- Carries a satellite receiver with a built-in compass on top of two posts behind a quadcopter's tail. The compass must keep pointing ahead, so the receiver may not turn.
- Datum: the receiver's centre, y toward the tail.
- Receiver: 32 g, with a flat 24 mm round boss underneath and two M3 threads, 7 mm deep, at x = ±8.
- Posts: 6 mm round, with M3 threads in their upper ends, at y = ±5.5. The receiver's boss sits directly over them.
- No magnetic material near the compass.
- Load: about 10 N in a 30 g landing, plus propeller vibration.
- 60 are needed each year.

Two screws into the posts and two into the receiver, on crossed lines, fix the heading without any key. The receiver's boss lies flat over the post screws, so their heads must sink below the surface. That sets the thickness: a 90 degree countersink 6.9 mm wide goes 1.85 mm deep, and a 2.5 mm plate still leaves 0.65 mm under it.

The other two holes are plain 3.2 mm. Their screws come up from below, beside the posts, and an M3 × 8 then has 5.5 mm of thread in the receiver.

The outline is a 24 mm disc that matches the boss. It is a flat piece, so it is laser-cut from 6061 sheet and countersunk afterwards. Aluminium doesn't disturb the compass, but ordinary steel screws would, so all four are A4 stainless. 10 N is nothing for this section.

CAD program (CadQuery, mm):

```python
"""Antenna seat. Two masts and two screws keep the compass pointing ahead."""

import cadquery as cq

SIDES = (-1, 1)
M3_CLEAR = 3.2
MAST_PITCH = 11
SEAT_D = 24
SEAT_H = 2.5
SEAT_SINK = 6.9
GPS_SCREWS = 16


def pairs(points):
    """Each point and its twin on the other side."""
    return [(side * x, *rest) for x, *rest in points for side in SIDES]


SEAT_MASTS, SEAT_SCREWS = [(0, side * MAST_PITCH / 2) for side in SIDES], pairs([(GPS_SCREWS / 2, 0)])

result = (
    cq.Workplane("XY")
    .circle(SEAT_D / 2)
    .pushPoints(SEAT_SCREWS)
    .circle(M3_CLEAR / 2)
    .extrude(SEAT_H)
    .faces(">Z")
    .workplane(origin=(0, 0, SEAT_H))
    .pushPoints(SEAT_MASTS)
    .cskHole(M3_CLEAR, SEAT_SINK, 90)
)
```
